Each pallet stop of a robot cell is a 50 mm square steel tube that stands out sideways from the base, and it needs an end plate by which it can be removed for transport. The base offers four M10 threads. From the tube's axis, they lie 40 mm above and below it, at 9 mm toward the pallet and 51 mm away from it. A cable leaves the tube along its axis through a 24 mm hole in the base. The base's face ends 68 mm behind that axis, where a crossbar juts out past it. A pallet pushes the tube with 1 kN, 809 mm from the base's face. The pallet also passes in front of the plate, so nothing may stand forward of the tube's front face. Two per cell make 240 a year.

The push tries to lever the plate off the base at the front, so the plate should reach far back. It extends 67 mm behind the tube's axis, and only 25 mm forward, flush with the tube's face. That makes it 92 × 110 mm.

Pivoting on the rear edge, the front screws hold at a lever of 76 mm. Each pulls with about 809 × 0.076 / (2 × (0.076² + 0.016²)) = 5.1 kN, well within an M10.

These screws stand 15 mm above and below the tube, so the plate bends over a short lever there. It bends more behind the tube: the rear edge bears 12.3 kN at 42 mm from the tube, less the rear screws' 2.1 kN at 26 mm, which makes 462 N m. Over 110 × 15² / 6 = 4125 mm³ that is 112 MPa, and 15 mm of S235 carries it. The screws' 16 mm heads keep 7 mm from the tube for the weld.

The plate is cut by laser, drilled with four 11 mm holes, tumbled and welded on before coating. A 24 mm hole on the tube's axis passes the cable and vents the tube.

The part in CadQuery (millimetres):

```python
"""Stop flange. Reaches back from the tube, the way that a pallet pushes; its front edge and the weld there are flush with the tube's face.
The origin is the middle of the plate's face on the base; x runs away from the pallet, and the tube's axis lies at x = -21."""

import cadquery as cq

CLEARANCE = {2.5: 2.9, 3: 3.4, 4: 4.5, 5: 5.5, 6: 6.6, 8: 9, 10: 11, 12: 13.5}  # ISO 273, medium
STOP_Y = 612
STOP_FLANGE, STOP_FLANGE_Y, STOP_SCREWS = (92, 110, 15), 633, [(x, y) for x in (-30, 30) for y in (-40, 40)]
STOP_CABLE_D = 24

size = STOP_FLANGE
holes = STOP_SCREWS
m = 10
tube_x = STOP_Y - STOP_FLANGE_Y

plate = (
    cq.Workplane("XY")
    .box(*size, centered=(True, True, False))
    .edges("|Z")
    .fillet(5)
    .faces(">Z")
    .workplane(origin=(0, 0, size[2]))
    .pushPoints(holes)
    .hole(CLEARANCE[m])
    .faces(">Z")
    .workplane(origin=(tube_x, 0, size[2]))
    .hole(STOP_CABLE_D)  # vents the tube, and passes a cable
)

result = plate
```
